Everything heavy in our drone's nose sits on this tray: lay it out flat. Stations run aft from the nose; widths are from the centre line.

The battery on top is 72 × 156 mm and 1.32 kg. Its front face must be adjustable from 72 to 98 to set the balance, between two stops with M3 screws at ±22, 8 mm beyond each end. Two 20 mm straps hold it at 168 and 219. It stands on two rubber strips 3 mm thick, centred at ±31, which keep it off the screw heads beneath.

Support: rails with M3 threads at ±22, stations 204 and 431, and a rib at 115 that is open between ±30. A frame starts at 435. Hull lengths vary by ±2 mm. In a landing the rib takes about 30 N.

The power board needs M3 holes at ±36, stations 339 and 417. Below hangs a camera on rubber balls with 7 mm necks that grip a 3 mm plate, at ±20, stations 301 and 369, its leads rising at 352. The radio, 62 mm across and 36 mm long, is stuck to the underside, centred on station 138. The hull narrows to ±34 at station 57. 40 a year.

The rubber balls settle the thickness: 3 mm. Aircraft plywood at that thickness is light and stiff, and a laser cuts every hole in one pass with no tool.

The tray runs from 57 to 434.5, just short of the frame. It is 56 mm wide at the front to clear the hull, 78 mm under the battery and 84 mm at the board. At station 115 that leaves 9 mm of each edge on the rib, which supports the battery ahead of the first rail.

Slots 3.4 mm wide give the stops' screws 26 mm of travel, the full range of adjustment. The front rail's slots allow ±2 mm for the hull, while round holes at the rear rail fix the position.

Notches 22 mm long in the edges keep the straps from sliding. The camera's balls get 7 mm holes, and a 20 mm hole passes its leads. Three larger windows are cut along the centre.

CAD program (CadQuery, mm):

```python
"""Battery tray. It carries the battery and the power board, and under them the radio and the camera."""

import cadquery as cq

PLY = 3
FRAMES = (197, 435)  # the frames that hold the tray, by their y
RAIL, RAIL_HOLES = (54, 8, 5), 22
SLOT_PLAY = 2
BATTERY = (72, 156, 60)
BATTERY_RANGE = (72, 98)
STRAP_WIDTH = 20
STRAP_STATIONS = (168, 219)
STOP_REACH = 8
CAMERA = (0, 335, 128)
CAMERA_HOLES = (20, 34)
CAMERA_LEADS_Y = 352
DAMPER_NECK = 7
BOARD_Y = 378
BOARD_HOLES = (36, 39)

TRAY_RAILS = [frame + PLY / 2 + way * (PLY + RAIL[1]) / 2 for frame, way in zip(FRAMES, (1, -1))]  # 1 is aft of the frame


def four(x, y, about_y=0):
    return [(a * x, about_y + b * y) for a in (1, -1) for b in (1, -1)]


def rail_slots(body, first, last):
    """Cuts two slots for a rail's screws, which may lie anywhere between two stations."""
    middle = (first + last) / 2
    return (
        body.pushPoints([(RAIL_HOLES, middle), (-RAIL_HOLES, middle)])
        .slot2D(last - first + 3.4, 3.4, 90)
        .cutBlind(PLY)
    )


def rounded(width, length, radius):
    return cq.Sketch().rect(width, length).vertices().fillet(radius)


edge, wide = BATTERY[0] / 2 + 3, BOARD_HOLES[0] + 6
half = [(28, BATTERY_RANGE[0] - STOP_REACH - 7), (edge, 102), (edge, 310), (wide, 330), (wide, FRAMES[1] - 0.5)]
tray = (
    cq.Workplane("XY")
    .polyline(half + [(-x, y) for x, y in half[::-1]])
    .close()
    .extrude(PLY)
    .edges("|Z and (not (<Y or >Y))")
    .fillet(15)
    .edges("|Z and (<Y or >Y)")
    .fillet(4)
)

tray = (
    tray.pushPoints([(x, y) for x in (edge, -edge) for y in STRAP_STATIONS])
    .placeSketch(rounded(6, STRAP_WIDTH + 2, 1))
    .cutBlind(PLY)
)
tray = tray.pushPoints(four(*CAMERA_HOLES, CAMERA[1])).circle(DAMPER_NECK / 2).cutBlind(PLY)
tray = (
    tray.pushPoints(four(*BOARD_HOLES, BOARD_Y) + [(RAIL_HOLES, TRAY_RAILS[1]), (-RAIL_HOLES, TRAY_RAILS[1])])
    .circle(1.7)
    .cutBlind(PLY)
)

tray = rail_slots(tray, TRAY_RAILS[0] - SLOT_PLAY, TRAY_RAILS[0] + SLOT_PLAY)
for reach in (-STOP_REACH, BATTERY[1] + STOP_REACH):  # each stop slides on a loose rail, to set the balance
    tray = rail_slots(tray, *(y + reach for y in BATTERY_RANGE))

for y, width, length in ((178, 44, 30), (252, 30, 76), (400, 52, 44)):
    tray = tray.pushPoints([(0, y)]).placeSketch(rounded(width, length, 10)).cutBlind(PLY)
tray = tray.pushPoints([(0, CAMERA_LEADS_Y)]).circle(10).cutBlind(PLY)

result = tray
```
